Gloved hands push, pull and press down on a snow pusher through two soft grips, one at each end of a round steel crossbar.

- Datum: the crossbar's end face. The bar is 25 mm in diameter, with a 0.5 mm chamfer, and is knurled over the last 40 mm.
- The handle's upright tube meets the bar 125 mm in from the end; the grip must stop short of it.
- The bar's end must be covered.
- It must stay put without glue or screws when one hand pushes with 250 N, and must not turn.
- Fingers wrap round the underside, palm on top.
- Wet, salty, −30 to +40 °C.
- 40,000 a year, the same piece left and right.

To hold without glue, the grip has to squeeze the bar. It is moulded in TPE with a 23.5 mm bore, which the 25 mm bar stretches by about 6 %; the knurl then bites into it. How well it holds when wet and at −30 °C has to be tested.

It is 115 mm long. A 3 mm closed end covers the bar, so the mouth lies 112 mm in and clears the upright by 13 mm.

Underneath are four finger hollows at 24 mm pitch. On top, ridges 1 mm high at 3 mm pitch give a wet glove something to hold; the first five run all round. A 31 mm collar stiffens the mouth, where the grip is pushed on.

The mould parts through the middle of the hollows, so nothing is undercut, and a side core forms the bore. The gate sits on a small pip on the closed end, away from the palm.

The model, in CadQuery:

```python
"""Grip."""

from math import asin, cos, sin
import cadquery as cq

GRIP_L, GRIP_D, GRIP_R, COLLAR_D, COLLAR_L = 115, 30, 3, 31, 9
PIP_D, PIP_TIP, PIP_L = 5, 3, 2.5
RIDGE_D, ROOT_D, RIDGE_W, RIDGE_PITCH, RIDGES, RINGS, BAND_EDGE = 30.5, 28.5, 1.6, 3, 26, 5, 4
BELLY_D, BELLY_DROP, CROWN = 24, 10.5, 20
FINGERS, FINGER_PITCH, FINGER_LOW, FINGER_HIGH, FINGER_R = 4, 24, 14.5, 22, 5
GRIP_BORE, GRIP_END = 23.5, 3  # as moulded; the crossbar stretches it


def across(x=0):
    """A workplane square to the grip at x, facing +x."""
    return cq.Workplane("YZ", origin=(x, 0, 0))


def grip_body():
    """The grip's outside, along x from its mouth, with the finger scallops toward -z."""
    neck, band = (COLLAR_L + count * RIDGE_PITCH - RIDGE_W for count in (RINGS + 1, RIDGES + 1))
    wave = [(neck + k * FINGER_PITCH / 2, -(FINGER_HIGH if k % 2 else FINGER_LOW)) for k in range(2 * FINGERS - 1)]
    heel = (GRIP_L, -FINGER_HIGH - FINGER_R)
    lean = asin((GRIP_D - BELLY_D) / 2 / BELLY_DROP)
    back_y, back_z = GRIP_D / 2 * cos(lean), -GRIP_D / 2 * sin(lean)
    belly_y, belly_z = BELLY_D / 2 * cos(lean), -BELLY_DROP - BELLY_D / 2 * sin(lean)
    body = (
        across(neck)
        .moveTo(back_y, back_z)
        .threePointArc((0, GRIP_D / 2), (-back_y, back_z))
        .lineTo(-belly_y, belly_z)
        .threePointArc((0, -BELLY_DROP - BELLY_D / 2), (belly_y, belly_z))
        .close()
        .extrude(GRIP_L - neck)
        .faces(">X")
        .edges()
        .fillet(GRIP_R)
    )

    scallops = (
        cq.Sketch()
        .polygon([*wave, heel, (GRIP_L, -GRIP_D), (neck, -GRIP_D), wave[0]])
        .vertices("not (<X or >X)")
        .fillet(FINGER_R)
    )
    body = body.cut(cq.Workplane("XZ").placeSketch(scallops).revolve(360, (0, CROWN, 0), (1, CROWN, 0)))

    top = (
        across(neck)
        .moveTo(0, BAND_EDGE)
        .rect(GRIP_D, GRIP_D, centered=(True, False))
        .extrude(band - neck)
        .cut(across().circle(ROOT_D / 2).extrude(GRIP_L))
    )
    body = (
        body.cut(top)
        .union(across().circle(ROOT_D / 2).extrude(neck))
        .union(across().circle(COLLAR_D / 2).extrude(COLLAR_L))
        .union(
            cq.Workplane(
                obj=cq.Solid.makeCone(PIP_D / 2, PIP_TIP / 2, PIP_L, cq.Vector(GRIP_L, 0, 0), cq.Vector(1, 0, 0))
            )
        )
    )

    # The first ridges run all round, the others over the top only
    half_chord = ((RIDGE_D / 2) ** 2 - BAND_EDGE**2) ** 0.5
    for k in range(1, RIDGES + 1):
        ridge = across(COLLAR_L + k * RIDGE_PITCH)
        if k > RINGS:
            ridge = (
                ridge.moveTo(half_chord, BAND_EDGE)
                .threePointArc((0, RIDGE_D / 2), (-half_chord, BAND_EDGE))
                .close()
            )
        else:
            ridge = ridge.circle(RIDGE_D / 2)
        body = body.union(ridge.extrude(-RIDGE_W))
    return body


result = grip_body().cut(across().circle(GRIP_BORE / 2).extrude(GRIP_L - GRIP_END))
```
